Design the wheel for a wooden toy car; it should look like a tractor's. All four are the same, 200,000 a year. Distances are from the car's centre plane.

- Axle: steel rod, 1.975 to 2.025 mm plus thin nickel plating, ending at 39 mm. Its centre is 18.5 mm above the floor.
- The wheel is pushed on by a pupil's hand, with 120 N at most. Nothing else holds it.
- A wooden bearing block ends at 19.5 mm. The wheel should stop about 0.8 mm from it, to limit sideways play.
- The deck's edge is at 22 mm, at the height of the wheel's top. Nothing may reach beyond 45 mm.
- Worst load is 22 N upwards at the tread.
- The car has little thrust to spare, so the wheel must be light and roll without a bump.

Low mass, a lugged tread and a press fit in one piece point to an injection moulding. PP is tough enough to stretch over the axle.

The wheel is a cup, 37 mm across and 16 mm wide, with walls of 1 to 2 mm. Its face has six windows, with a gusset behind each spoke to carry the load from rim to hub. The hub reaches 20.2 mm in from the outer face and ends 0.8 mm from the block.

A bore tight over its full length would be too hard to push on. Only the last 3 mm grips, at 1.93 mm. Before it, a slip fit tapering from 2.15 to 2.05 mm starts the wheel square, and the rest is clear of the axle.

The mould parts round the tread, 11 mm from the face. Twenty outer lugs draw one way and twenty inner ones the other, staggered by half a pitch. The sprue feeds the middle of the face, so no gate stub bumps on the floor.

The model, in build123d:

```python
"""Wheel. One moulding, open on its inner side.

z = 0 is its outer face, 40.5 mm from the car's centre plane; z runs inward along the axle.
"""

import math
from build123d import *

WHEEL_D = 37
AXLE_L = 78
END_FLOAT = 1.6  # both sides together
PRESS_BORE = 1.93
LEAD_IN = 0.4
DRAFT = 1
SLOPE = math.tan(math.radians(DRAFT))
INNER_SLOPE = math.tan(math.radians(3))  # of the wheel's hollow and inner lugs
BLOCK_T = 9
BLOCK_PITCH = 30
WHEEL_W = 16
WHEEL_WALL = 1.2
WHEEL_FILLET = 0.6  # inside the cup
FACE_R = 13.6
FACE_T = 1.5
RIM_R = 14.5
RIM_STEP = 0.5
RIM_GROOVE = 0.3  # between the face and the rim's bead, wide and deep
RIM_EDGE = 0.4
SIDEWALL_DEPTH = 2.2
SHOULDER_R = 2.6
CARCASS_R = 17.2  # between the outer lugs
INNER_CARCASS_R = 17.8  # between the inner lugs
BAND_R = 18.2  # between the fine ribs
BAND_FROM = 7.8
BAND_TO = 11  # the mould parts here
LUGS = 20
LUG_ROOT_R = 14.3
LUG_ROOT_W = 2.9
LUG_TIP_W = 2.4
LUG_DEPTH = 1.1
LUG_CHAMFER = 0.8
RIBS = 60
RIB_W = 1.4
SPOKES = 6
SPOKE_W = 2.7
GUSSET_T = 0.9  # behind each spoke, at its root
GUSSET_H = 4.5  # at the hub; it falls to the rim's height
WINDOW_FROM = 6
WINDOW_TO = 10.9
WINDOW_CORNER = 0.9
DIMPLE_D = 1.3
DIMPLE_CIRCLE_R = 3.9
RING_OUTER_R = 2
RING_INNER_R = 1.3
RELIEF = 0.4  # depth of ring and dimples
HUB_D = 5  # at its end
HUB_GRIP = 3  # only the bottom of the bore is tight, so that about 90 N of a hand presses the wheel home
HUB_GUIDE_D = (2.05, 2.15)  # a tapered slip fit before it starts the wheel square
HUB_GUIDE_L = 5
HUB_MOUTH_D = 2.9  # the rest of the bore is clear of the axle
FACE_X = AXLE_L / 2 + FACE_T  # the axle bottoms in both hubs
HUB_L = FACE_X - (BLOCK_PITCH + BLOCK_T + END_FLOAT) / 2  # the hubs run against the blocks

tread_r, band_w, inner_w = WHEEL_D / 2, BAND_TO - BAND_FROM, WHEEL_W - BAND_TO
lug_r = BAND_R - band_w * SLOPE
lug_corner_r = lug_r - (BAND_FROM - LUG_DEPTH - LUG_CHAMFER) * SLOPE
buried_r = CARCASS_R - WHEEL_WALL / 2
shoulder, shoulder_inside = (CARCASS_R, SIDEWALL_DEPTH), (CARCASS_R - WHEEL_WALL, SIDEWALL_DEPTH + WHEEL_WALL)
bead, rim_root, hub_root = (RIM_R, RIM_STEP), (RIM_R - WHEEL_WALL - RIM_STEP, FACE_T), (HUB_D / 2 + HUB_L * SLOPE, FACE_T)
grip_end = FACE_T + HUB_GRIP
guide_end = grip_end + HUB_GUIDE_L
with BuildPart() as wheel:
    # Tread: outer lugs, a band of fine ribs, and inner lugs staggered by half a pitch
    with BuildSketch(Plane.XY.offset(BAND_FROM)):
        with PolarLocations(0, LUGS):
            Polygon((FACE_R, -LUG_ROOT_W / 2), (tread_r, -LUG_TIP_W / 2), (tread_r, LUG_TIP_W / 2), (FACE_R, LUG_ROOT_W / 2), align=None)
    extrude(amount=-BAND_FROM, taper=DRAFT)
    with BuildSketch(Plane.XY.offset(BAND_TO)):
        with PolarLocations(tread_r, RIBS):
            Rectangle(2 * (tread_r - CARCASS_R), RIB_W)
    extrude(amount=-band_w, taper=DRAFT)
    with BuildSketch(Plane.XY.offset(BAND_TO)):
        with PolarLocations(tread_r, LUGS, start_angle=180 / LUGS):
            Rectangle(2 * (tread_r - CARCASS_R), LUG_TIP_W)
    extrude(amount=inner_w, taper=DRAFT)
    # All three rows are trimmed to the tyre's round outline
    with BuildSketch(Plane.XZ):
        Polygon(
            (LUG_ROOT_R, LUG_DEPTH), (lug_corner_r - LUG_CHAMFER, LUG_DEPTH), (lug_corner_r, LUG_DEPTH + LUG_CHAMFER), (lug_r, BAND_FROM),
            (tread_r - band_w * SLOPE, BAND_FROM), (tread_r, BAND_TO), (tread_r - inner_w * INNER_SLOPE, WHEEL_W),
            (CARCASS_R, WHEEL_W), (buried_r, SIDEWALL_DEPTH + SHOULDER_R * 3 / 4), (LUG_ROOT_R, SIDEWALL_DEPTH + RIM_STEP), align=None)
    revolve(axis=Axis.Z, mode=Mode.INTERSECT)
    # The cup: face and rim, carcass, hollow, hub, and the stepped bore
    with BuildSketch(Plane.XZ) as cup:
        Polygon(
            (0, 0), (FACE_R, 0), (FACE_R, RIM_STEP + RIM_GROOVE), (FACE_R + RIM_GROOVE, RIM_STEP + RIM_GROOVE), (FACE_R + RIM_GROOVE, RIM_STEP), bead, (RIM_R, SIDEWALL_DEPTH),
            shoulder, (CARCASS_R + (BAND_FROM - SIDEWALL_DEPTH) * SLOPE, BAND_FROM), (lug_r, BAND_FROM), (BAND_R, BAND_TO),
            (INNER_CARCASS_R, BAND_TO), (INNER_CARCASS_R - inner_w * SLOPE, WHEEL_W),
            (shoulder_inside[0] + (WHEEL_W - shoulder_inside[1]) * INNER_SLOPE, WHEEL_W), shoulder_inside, (RIM_R - WHEEL_WALL, shoulder_inside[1]),
            rim_root, hub_root, (HUB_D / 2, HUB_L),
            (HUB_MOUTH_D / 2 + LEAD_IN, HUB_L), (HUB_MOUTH_D / 2, HUB_L - LEAD_IN), (HUB_MOUTH_D / 2 - (HUB_L - guide_end) * SLOPE, guide_end + LEAD_IN),
            (HUB_GUIDE_D[1] / 2, guide_end), (HUB_GUIDE_D[0] / 2, grip_end + LEAD_IN), (PRESS_BORE / 2, grip_end), (PRESS_BORE / 2, FACE_T), (0, FACE_T), align=None)
        for corner, radius in ((bead, RIM_EDGE), (shoulder, SHOULDER_R), (shoulder_inside, SHOULDER_R - WHEEL_WALL), (rim_root, WHEEL_FILLET), (hub_root, WHEEL_FILLET)):
            fillet(cup.vertices().sort_by_distance((*corner, 0))[0], radius)
    revolve(axis=Axis.Z)
    # A gusset behind each spoke carries the tread's load from the rim to the hub
    with BuildPart():
        with BuildSketch(Plane.XY.offset(FACE_T)):
            with PolarLocations(HUB_MOUTH_D / 2, SPOKES):
                Rectangle(FACE_R - HUB_MOUTH_D / 2, GUSSET_T, align=(Align.MIN, Align.CENTER))
        extrude(amount=GUSSET_H, taper=DRAFT)
        with BuildSketch(Plane.XZ):
            Polygon((HUB_MOUTH_D / 2, 0), (RIM_R, 0), (RIM_R, SIDEWALL_DEPTH + WHEEL_WALL / 2), (HUB_MOUTH_D / 2, FACE_T + GUSSET_H), align=None)
        revolve(axis=Axis.Z, mode=Mode.INTERSECT)
    # Windows between the spokes
    with BuildSketch() as windows:
        Circle(WINDOW_TO)
        RegularPolygon(WINDOW_FROM, SPOKES, major_radius=False, mode=Mode.SUBTRACT)
        with PolarLocations(WINDOW_TO, SPOKES):
            Rectangle(2 * WINDOW_TO, SPOKE_W, mode=Mode.SUBTRACT)
        fillet(windows.vertices(), WINDOW_CORNER)
    extrude(amount=FACE_T, mode=Mode.SUBTRACT)
    # Ring and dimples round the centre
    with BuildSketch():
        Circle(RING_OUTER_R)
        Circle(RING_INNER_R, mode=Mode.SUBTRACT)
        with PolarLocations(DIMPLE_CIRCLE_R, SPOKES, start_angle=180 / SPOKES):
            Circle(DIMPLE_D / 2)
    extrude(amount=RELIEF, mode=Mode.SUBTRACT)

result = wheel.part
```
